Job: upper bearing for the small hardened steel worms that move a robot hand's joints. Seven per hand, 2,800 a year.

The worm's journal is 3.97 mm in diameter. Above the thread is a shoulder 5.4 mm across. The aluminium housing has a 5.5 mm reamed seat, 2 mm long in the shallowest version, which opens downward into a 7.3 mm chamber. Call the step between seat and chamber the datum: the worm's shoulder runs 0.51 mm below it, and the journal keeps its full diameter to 1.7 mm above it, where the chamfer of its end begins. The bearing is put in from the chamber.

When a joint is driven open against an obstacle, the worm pushes up with as much as 408 N, and loads the journal sideways with about 190 N. It turns at up to 360 rpm, in short moves, with grease. The worm must never rub on aluminium.

Slow turning under high pressure suits greased phosphor bronze against hardened steel. The bush is turned from bar, with its bore left slightly small. Pressing it in closes the bore by about 0.01 mm, so it is reamed to 4.0 mm in the housing, for 0.03 mm of running play.

It has to carry thrust as well as side load, so it has a flange, 6.4 mm across and 0.5 mm thick, below the housing's step. Thrust then seats the bush more firmly instead of pushing it out. The worm's shoulder bears on a ring from 4.0 to 5.4 mm: 408 N on 10.3 mm² is about 40 MPa, somewhat more where the thread runs out. The flange leaves 0.45 mm all round in the chamber.

The 2 mm body is 5.52 mm in diameter, a 0.02 mm press in the seat. A small taper at its leading end guides it in from the chamber. The journal bears on 2.2 mm of the bore's 2.5 mm length. Side load is 190 N on 4 × 2.2 mm, or 22 MPa.

CAD program (CadQuery, mm):

```python
"""Worm bush, as it stands in the housing: z points up along the worm, and the datum, the housing's step, is at z = 5."""

import cadquery as cq

LEAD_IN = 0.3
PRESS = 0.02
CHAMBER_TOP = 5
ROOF = 7
BUSH_D = 5.5
THRUST_T = 0.5
WORM_BUSH_BORE = 4


def pressed(bore, d, high, low=0.0):
    """The profile of a bush that is pressed, top first, into a seat of diameter d."""
    r = (d + PRESS) / 2
    return [(bore / 2, low), (r, low), (r, high - LEAD_IN), (r - 0.1, high), (bore / 2, high)]


def flanged(bore, flange_d, d, low, shoulder, high):
    flange = [(bore / 2, low), (flange_d / 2, low), (flange_d / 2, shoulder)]
    return [*flange, *pressed(bore, d, high, shoulder)[1:]]


WORM_BUSH_PROFILE = flanged(WORM_BUSH_BORE, 6.4, BUSH_D, CHAMBER_TOP - THRUST_T, CHAMBER_TOP, ROOF)

result = (
    cq.Workplane("XZ")
    .polyline(WORM_BUSH_PROFILE)
    .close()
    .revolve(360, (0, 0), (0, 1))
)
```
